The last two stages of a toy's drive use the same 58-tooth wheel, module 0.5, 20°. On the final shaft it must also protect the gears when a child holds an arm.

- Each wheel meshes with a ten-tooth pinion at 17.20 mm centres and sits on a plain round 2 mm steel rod.
- First wheel: between its bracket's face and the next pinion there is 3.6 mm.
- Second wheel: its shaft is 17.20 mm from the first wheel's axis and passes that wheel's rim. The free length runs from 3.6 to 9.9 mm outside the bracket.
- Climbing takes up to 0.044 N·m on the final shaft, while a stalled motor would give 1.9. The second wheel should slip in between, before a tooth breaks.
- The first wheel carries 0.026 N·m.
- Thickness of a joined group in the parcel: 35 mm at most.
- 100,000 a year; no slides in the mould.

A stalled motor would put 1.9 / 0.0145 = 131 N on a tooth, far beyond any plastic at this size. The press fit itself is therefore the clutch: a 1.94 mm bore with a tight land 2.5 mm long. I estimate slip at 0.07 to 0.15 N·m. At the upper end a tooth carries 10.3 N, or about 39 MPa, and acetal bears 65. The grip fades as the acetal relaxes, so it has to be tested after ageing.

The wheel is 1.5 mm thick with a 5 mm hub standing 2 mm out on one side only. Its 3.5 mm total fits the 3.6 mm space. On the final shaft the hub faces away from the first wheel, so the teeth can stand closer to the bracket.

Across the tips it measures 30.3 mm, inside the parcel limit. Four 1.8 mm holes go through the web. The sprue stands on the flat face.

CAD program (build123d, mm):

```python
"""Orange wheel."""

import math
from build123d import *

LEFT, RIGHT = SIDES = (-1, 1)
LOW = (Align.CENTER, Align.CENTER, Align.MIN)
lead_in = 0.3
module, pressure_angle = 0.5, 20
thinning, root_round = 0.03, 0.12  # backlash off each tooth, and the height of the rounded root
tip_extra = 0.2  # keeps the wheels in mesh when the rods part in their holes
orange_teeth = 58
orange_shift = -0.15
wheel_t = 1.5
hub_d, orange_hub_l, hub_fillet = 5, 2, 0.4
orange_hole_d, orange_hole_r = 1.8, 7.5
tight_bore = 1.94  # pressed on a 2 mm rod
clutch_land = 2.5  # that of the orange wheels: it sets the torque at which the last one slips


def sin(angle):
    return math.sin(math.radians(angle))


def cos(angle):
    return math.cos(math.radians(angle))


def tan(angle):
    return math.tan(math.radians(angle))


def polar(r, angle):
    return r * cos(angle), r * sin(angle)


def teeth(count, shift, tip_d=None, root_d=None):
    """The outline of an involute spur gear, with a tooth on +X."""
    pitch_r = module * count / 2
    base_r = pitch_r * cos(pressure_angle)
    root_r = root_d / 2 if root_d else pitch_r - module * (1.25 - shift)
    tip_r = tip_d / 2 if tip_d else pitch_r + module * (1 + shift) + tip_extra
    thickness = module * (math.pi / 2 + 2 * shift * tan(pressure_angle)) - thinning

    def involute(r):
        angle = math.acos(min(base_r / r, 1))
        return math.tan(angle) - angle

    def half(r):
        return math.degrees(thickness / (2 * pitch_r) + involute(pitch_r) - involute(r))

    foot_r, step = root_r + root_round, 360 / count
    start_r = max(base_r, foot_r)
    flank = [start_r + (tip_r - start_r) * f for f in (0, 0.12, 0.35, 0.65, 1)]
    with BuildSketch(mode=Mode.PRIVATE) as gear:
        with BuildLine():
            for middle in [k * step for k in range(count)]:
                for way in SIDES:
                    Spline([polar(r, middle + way * half(r)) for r in flank])
                    if foot_r < base_r:
                        Line(polar(foot_r, middle + way * half(base_r)), polar(base_r, middle + way * half(base_r)))
                ThreePointArc([polar(tip_r, middle + way * half(tip_r)) for way in (-1, 0, 1)])
                ThreePointArc(polar(foot_r, middle + half(foot_r)), polar(root_r, middle + step / 2), polar(foot_r, middle + step - half(foot_r)))
        make_face()
    return gear.sketch


def turned(*corners):
    """A room round Z, from the corners (r, z) of its wall."""
    with BuildSketch(Plane.XZ, mode=Mode.PRIVATE) as half:
        Polygon((0, corners[0][1]), *corners, (0, corners[-1][1]), align=None)
    return Solid.revolve(half.sketch.face(), 360, Axis.Z)


def bore(d, length, lead=lead_in):
    """The room of a bore from z = 0 up, with a lead-in at both ends."""
    r = d / 2
    return turned((r + lead_in, 0), (r, lead), (r, length - lead), (r + lead_in, length))


clutch_lead = (wheel_t + orange_hub_l - clutch_land) / 2

with BuildPart() as wheel:
    extrude(teeth(orange_teeth, orange_shift), wheel_t)
    Cylinder(hub_d / 2, wheel_t + orange_hub_l, align=LOW)
    fillet(wheel.faces().filter_by(Plane.XY).sort_by(Axis.Z)[1].inner_wires()[0].edges(), hub_fillet)
    with PolarLocations(orange_hole_r, 4, start_angle=45):
        Hole(orange_hole_d / 2)
    add(bore(tight_bore, wheel_t + orange_hub_l, clutch_lead), mode=Mode.SUBTRACT)

result = wheel.part
```
